We need a fixing point for light accessories on the front of a welded steel machine base. It joins the flat outer face of a 25 mm steel plate, which stands upright. Take the centre of the point's footprint as datum: the accessory's M6 screw enters square to the plate, 12 mm below it. The plate behind is left whole, so the thread has to end in front of it. Allow for 200 N on the screw in any direction. The base is stress relieved and painted after welding, and works in a dry shop with some metal dust. Each machine has five of these points, so 1000 a year.

The thread may not enter the base plate, so the pad has to hold all of it. I make it from 10 mm S235, which welds to the base without trouble and gives an M6 screw ten millimetres of thread, about 1.7 diameters. At 200 N the screw sees only 200 / 20 = 10 MPa in tension.

The pad is a plain rectangle, 64 x 80 mm, laser cut and welded round its edge. The M6 hole goes right through, 12 mm below the centre, so it can be drilled and tapped from either side before welding. Nothing needs machining afterwards. The pad is relieved and painted with the base, with the thread masked.

The model, in build123d:

```python
"""Front pad."""

from build123d import *

NY = (0, -1, 0)
CUT = Mode.SUBTRACT


def pair(half, centre=0):
    return (centre - half, centre + half)


def block(x, y, z, mode=Mode.ADD):
    with Locations((min(x), min(y), min(z))):
        Box(abs(x[1] - x[0]), abs(y[1] - y[0]), abs(z[1] - z[0]), align=Align.MIN, mode=mode)


def rods(places, way, d, length, mode=Mode.ADD):
    with Locations(*[Plane(p, z_dir=way) for p in places]):
        Cylinder(d / 2, length, align=(Align.CENTER, Align.CENTER, Align.MIN), mode=mode)


def holes(places, way, d, depth):
    rods(places, way, d, depth, CUT)


with BuildPart() as pad:
    block(pair(32), (0, 10), pair(40))
    holes([(0, 10, -12)], NY, 6, 10)

result = pad.part
```
